Side wall for a racing drone's body; one shape serves left and right. Datum: ground under the frame's centre, y toward the tail, z up.

- Your inner face lies 17.5 mm from the centreline, against posts and a tail bracket. An M3 screw at y 28.5, z 42 joins you to the bracket.
- Floor top: z 12, with a groove 2 mm deep from y −52 to −48.4, cut to your thickness for a press fit.
- Arm tops: z 18, from y −45 to 45.
- Top plate underside: z 48, with grooves 1.5 mm deep at y −43 to −33 and 14 to 24. It should pinch you.
- A USB plug enters at y −39, just above a board whose top is at z 34.8.
- On the left, two 3.2 mm battery leads in a support leave round y −2, z 23.

Half the top load is 10 N. 600 a year, light, for outdoor use.

The wall must stand by itself while the top is off, then be held without more screws. A 3.6 mm leg presses into the floor groove, and the lower edge rests on the arms. The shoulder stands at z 48.04, so the top plate pinches it by 0.04 mm. Two tenons with sloping ends find the top grooves and stop 0.26 mm short of their depth.

With 10 N to carry, 2 mm phenolic laminate is enough. It is routed flat and insulates the leads and the plug. A plain sheet with no recesses also fits either side.

The front window is 24 mm long and passes the USB plug. An arch 9 mm high in the lower edge takes the battery leads and their support; being open below, it drops over them. Three- and four-sided windows lighten the rest and leave slanting struts. There is one 3.2 mm hole for the bracket's screw and another at y −16.

The model, in FreeCAD:

```python
"""Side truss. Drawn lying flat: x and y here are the frame's y and z, and the thickness runs along z. The top plate clamps it on the arms."""

import math

import FreeCAD as App
import Part
from FreeCAD import Vector

FOOT_H = 12
ARM_T = 6
BAY_H = 36
Z_DECK = FOOT_H
Z_ARM = Z_DECK + ARM_T
Z_ROOF = Z_DECK + BAY_H
M3_CLEAR = 3.2
INSIDE_R = 1.2
LEAD_IN = 0.3
SILL_DEPTH = 2
HEAD_DEPTH = 1.5
PINCH = 0.04
Z_SILL, Z_HEAD = Z_DECK - SILL_DEPTH, Z_ROOF + HEAD_DEPTH + PINCH
SIDE_T = 2
SIDE_FRONT, SIDE_LEG, SIDE_TENONS, TENON_RAMP = -52, 3.6, ((-41, -35), (16, 22)), 2
ARCH = [(-16.5, Z_ARM), (-9, 27, 5), (0, 27, 6), (6, 22.5, 5), (8, Z_ARM)]
SPACER = (28.5, 42)
UP = Vector(0, 0, 1)


def outline(corners, radius=INSIDE_R):
    """A polygon with round corners: (x, y), or (x, y, radius)."""
    points = [Vector(c[0], c[1], 0) for c in corners]
    arcs = []
    for i, (x, y, *own) in enumerate(corners):
        r = own[0] if own else radius
        corner = points[i]
        back = (points[i - 1] - corner).normalize()
        ahead = (points[(i + 1) % len(points)] - corner).normalize()
        inward = (back + ahead).normalize()
        half = back.getAngle(ahead) / 2
        reach = r / math.tan(half)
        middle = corner + inward * (r / math.sin(half) - r)
        arcs.append((corner + back * reach, middle, corner + ahead * reach))
    edges = []
    for i, arc in enumerate(arcs):
        edges.append(Part.LineSegment(arcs[i - 1][2], arc[0]).toShape())
        edges.append(Part.Arc(*arc).toShape())
    return Part.Face(Part.Wire(edges))


leg, shoulder, head = SIDE_FRONT + SIDE_LEG, Z_ROOF + PINCH, Z_HEAD - 0.3
tenons = [corner for front, rear in reversed(SIDE_TENONS) for corner in ((rear + TENON_RAMP, shoulder), (rear, head), (front, head), (front - TENON_RAMP, shoulder))]
edge = [(SIDE_FRONT, Z_SILL, LEAD_IN), (leg, Z_SILL, LEAD_IN), (leg, Z_ARM), *ARCH, (29, Z_ARM), (32, 29, 6), (32, 44, 3), (27, shoulder, 2), *tenons, (SIDE_FRONT, shoulder, 2)]
windows = [[(-47, 26.5), (-28, 29, 5), (-22.5, 38.5), (-47, 42)], [(-33, 45.3), (-25, 45.3), (-25, 40.3)], [(-16.5, 43.8), (7, 43.8), (6, 37.5, 3), (-3.5, 32.5, 4)],
           [(1, 32), (8.5, 35.5), (8.5, 25.5)], [(15.5, 27), (25, 29.5), (22, 40.5), (15.5, 40.5)]]
side = outline(edge).extrude(UP * SIDE_T)
for window in windows:
    side = side.cut(outline(window).extrude(UP * SIDE_T))
for x, y in (SPACER, (-16, 31.5)):
    side = side.cut(Part.makeCylinder(M3_CLEAR / 2, SIDE_T, Vector(x, y, 0)))

result = side
Part.show(result)
```
